Design the replaceable seal for a clamped vacuum joint. It rides on a steel carrier ring and is squeezed between two flat flanges.

What it must fit, measured from the carrier's axis and middle plane:

- a concave groove centred on the middle plane, root diameter 28.5 mm, radius 2.665 mm, between rims of 29.4 mm diameter;
- flange faces that close to 1.955 mm either side of the middle plane, flat from 26.2 to 40 mm diameter;
- no more than 40 mm outside when fitted and not yet squeezed.

What it must do:

- stay in the groove by its own tension, yet roll on and off by thumb;
- seal to 1.3e-8 mbar with air pushing from outside;
- close fully under a clamp pull of 1,100 N;
- work from -20 to 200 °C, with long bakes at 150 °C, in pump oil vapour;
- be a standard size, so that users can buy spares.

We need 50,000 a year.

With the flanges 3.91 mm apart, a standard 5.33 mm cord is squeezed 27% as moulded and 26% once stretched. The next sizes in its series fail: 3.53 mm never touches both faces, and 6.99 mm would be squeezed 44%.

A free bore of 27.94 mm makes it AS568-320. It grips the groove with 2% stretch, needs 5% to pass a rim, and measures 39.1 mm outside when fitted.

FKM takes the bakes and the oil, where nitrile would harden and EPDM swell. At 75 Shore A, I estimate about 0.7 kN to close it, inside the clamp's 1,100 N; that is still to be tested.

It is compression moulded between two plates that part at the cord's equator. Any flash then lies on the inner and outer edges, away from the two crowns that seal. Deflashing, washing and a post-cure make it fit for vacuum.

The part in CadQuery (millimetres):

```python
"""O-ring. A round cord, drawn free as it is moulded, before the groove stretches it."""

import cadquery as cq

O_RING_BORE = 27.94
CORD_D = 5.33

o_ring = (
    cq.Workplane("XZ")
    .center((O_RING_BORE + CORD_D) / 2, 0)
    .circle(CORD_D / 2)
    .revolve(
        360,
        (-(O_RING_BORE + CORD_D) / 2, 0, 0),
        (-(O_RING_BORE + CORD_D) / 2, 1, 0),
    )
)

result = o_ring
```
